This plate hangs a barbell rest on a rack's left front upright, a 75 mm square tube. Datum: the axis of the pin that hangs it, on the plate's front face.

**Setting:** turned 90° up, the rest is pushed in from the front by its pin. It then swings down and must lock round the upright's inner side and back, without a latch.

**Neighbours**
- Pin: 17.8 mm spigot, welded from the front and dressed flush.
- Rubber pads, 3 mm, between plate and upright on all three faces. Leave 1.5 mm play fore and aft, 1 mm sideways.
- Seat, 65 mm wide: underside 151 mm below datum, its rib reaching 180.
- Plastic liner on the front, up to 35 mm above datum: M5 screws 20 mm either side, at 20 above and 90 below; a 30 mm opening 40 below.

Load: 1,670 N, 64 mm out. The bar's collar is 80 mm outboard. 1,000 a year.

The rest overhangs, so the plate must grip the upright's back as well as its front. I bend one 8 mm S235 blank into a channel: front, web along the inner side, rear leg. The overhang, 1,670 × 0.075 = 125 N·m, then goes into the pads and not the pin.

The channel starts 40 mm below the datum. Turned level, it passes the upright's 37.5 mm half-width and can slide in. The front plate runs on up to 35 mm above, so the front bend ends inside the blank. An 8 mm slot frees it there.

Inside, the channel is 82.5 mm deep: tube, two pads and play. Bends have a 12 mm inner radius, one and a half thicknesses.

Above the channel the front is 65 mm wide, like the seat. It runs down to 180 mm below the datum to back the seat's rib. The 18 mm pin hole has a 26 mm countersink that takes the weld below the liner. The four screw holes are tapped M5.

The part in CadQuery (millimetres):

```python
"""Left cup plate."""

import cadquery as cq

TUBE = 75
THICK = 8
EDGE_R = 5                              # corners of plates and liners
THICK_BEND = 12
SCREW = 5
SPIGOT_HOLE, WELD_CONE = 18, 26         # the countersink round the pin's spigot takes the weld, which is dressed flush
FRONT_PLAY, SIDE_PLAY, REAR_PLAY = 0.5, 1, 1  # between the pads and the upright
WRAP_PAD_T = 3
WRAP_DROP, WINDOW_D = 40, 30            # the channel's top and the window's middle lie below the pin
WRAP_SIDE = TUBE / 2 + SIDE_PLAY + WRAP_PAD_T + THICK
WRAP_DEPTH = 2 * (THICK + WRAP_PAD_T) + FRONT_PLAY + TUBE + REAR_PLAY
RELIEF_AT = (WRAP_SIDE - THICK - THICK_BEND, THICK / 2 - WRAP_DROP)  # round end of the slot that frees the front bend
CUP_W, CUP_TOP, CUP_BOTTOM = 65, 35, 180
SCREW_X = (-20, 20)
BACK_SCREW_Y = (20, -90)
BACK_SCREWS = [(x, y) for x in SCREW_X for y in BACK_SCREW_Y]

w = CUP_W
top = CUP_TOP
bottom = CUP_BOTTOM
screws = BACK_SCREWS


def bent_block(inset, radius):
    """A block as long as the channel, with its two bends rounded."""
    return (
        cq.Workplane("XY")
        .box(w / 2 + WRAP_SIDE - inset, bottom - WRAP_DROP, WRAP_DEPTH - 2 * inset, centered=False)
        .translate((-w / 2, -bottom, inset - WRAP_DEPTH))
        .edges("|Y and >X")
        .fillet(radius)
    )


channel = bent_block(0, THICK_BEND + THICK).cut(bent_block(THICK, THICK_BEND))

relief_x, relief_y = RELIEF_AT
plate = (
    cq.Workplane("XY")
    .moveTo(-w / 2, top)
    .lineTo(w / 2, top)
    .lineTo(w / 2, relief_y + THICK / 2)
    .lineTo(relief_x, relief_y + THICK / 2)
    .threePointArc((relief_x - THICK / 2, relief_y), (relief_x, -WRAP_DROP))
    .lineTo(-w / 2, -WRAP_DROP)
    .close()
    .extrude(-THICK)
)

wrap = channel.union(plate).edges("|Z and (<X or >Y)").fillet(EDGE_R)

result = (
    wrap
    .copyWorkplane(cq.Workplane("XY"))
    .pushPoints([(0, 0)])
    .cskHole(SPIGOT_HOLE, WELD_CONE, 90, depth=THICK)
    .copyWorkplane(cq.Workplane("XY"))
    .pushPoints([(0, -WRAP_DROP)])
    .hole(WINDOW_D, THICK)
    .copyWorkplane(cq.Workplane("XY"))
    .pushPoints(screws)
    .hole(SCREW, THICK)
)
```
